- Half of the bearing cup round a ball joint in a delta robot's rod. Two equal halves face each other and must never touch, so that a spring can take up wear.
- Datum: ball centre; the stud leaves along -y, the halves part at z 0.
- Ball: 10 mm, hardened steel, on a 3.8 mm neck. It tilts up to 36 degrees every way.
- Housing: spherical seats of 12.4 mm (fixed side) and 12.7 mm (spring side), cut off flat at y -3.
- Spring: 4.6 mm across, pressing along z at 5.8 mm from the centre.
- A 3 mm hexagon key reaches the ball along the y axis, from +y.
- Load: 60 N from the spring plus 45 N from the rod, in two-shift running with grease.
- 2,880 a year.

At 2,880 a year, one small mould costs less than machining hollow half-spheres, and acetal slides well on hardened steel. The mould parts in the split face, and its core forms the seat.

The wall is 1.2 mm between the 10 mm ball and the 12.4 mm outside. Each half stops 0.15 mm short of the middle, so the pair keeps a 0.3 mm gap to close as it wears. The fixed side carries 105 N on about 61 mm², or 1.7 MPa.

The cup reaches 2.3 mm past the ball's middle toward the stud, then flares to 11.2 mm. At 36° the neck's edge lies 5.1 mm off centre, inside the 5.6 mm mouth.

A 14 mm rim lies against the housing's flat and keeps the liner from tilting with the ball. A flat 4.4 mm across seats the spring, and half of a 4 mm window lets the key in.

The part in build123d (millimetres):

```python
"""Liner. Half a ball cup, on the +z side of the split; its rimmed mouth looks toward -y."""

import math
from build123d import *

Y = Vector(0, 1, 0)
Z = Vector(0, 0, 1)
BALL_D = 10
LINER_GAP = 0.3  # between the halves
LINER_CROWN = 5.8  # a flat for the spring
SPRING_BORE = 4.8
LINER_D = 12.4
LINER_LIP = 2.3
LINER_MOUTH = 11.2
LINER_RIM = 14
LINER_RIM_T = 0.8
EYE_R = 8
EYE_FLAT = 3
KEY_WINDOW = 4  # in the side away from the stud: the key reaches the ball through it
LINER_RIM_AT = -EYE_FLAT - LINER_RIM_T
UP = (Align.CENTER, Align.CENTER, Align.MIN)


def block(x, y, z, mode=Mode.ADD):
    """A box between two values on each axis; a single number is a width about 0."""
    spans = [sorted(v) if isinstance(v, (tuple, list)) else (-v / 2, v / 2) for v in (x, y, z)]
    with Locations(tuple((a + b) / 2 for a, b in spans)):
        Box(*(b - a for a, b in spans), mode=mode)


def pegs(points, way, d, length, mode=Mode.ADD):
    with Locations(*(Plane(p, z_dir=way) for p in points)):
        Cylinder(d / 2, length, align=UP, mode=mode)


def holes(points, way, d, depth):
    pegs(points, way, d, depth, Mode.SUBTRACT)


def liner_lip():
    """Where the ball's seat ends and the mouth opens."""
    return math.sqrt(BALL_D ** 2 / 4 - LINER_LIP ** 2), -LINER_LIP


ball, shell = BALL_D / 2, LINER_D / 2
neck = math.sqrt(shell ** 2 - EYE_FLAT ** 2), -EYE_FLAT
with BuildPart() as liner:
    with BuildSketch():
        with BuildLine():
            ThreePointArc((0, ball), (ball, 0), liner_lip())
            Polyline(liner_lip(), (LINER_MOUTH / 2, LINER_RIM_AT), (LINER_RIM / 2, LINER_RIM_AT), (LINER_RIM / 2, -EYE_FLAT), neck)
            ThreePointArc(neck, (shell, 0), (0, shell))
            Line((0, shell), (0, ball))
        make_face()
    revolve(axis=Axis((0, 0, 0), -Y), revolution_arc=180)
    block(2 * LINER_RIM, 2 * LINER_RIM, LINER_GAP, Mode.SUBTRACT)
    holes([(0, 0, LINER_CROWN)], Z, SPRING_BORE, shell)
    holes([(0, 0, 0)], Y, KEY_WINDOW, EYE_R)

result = liner.part
```
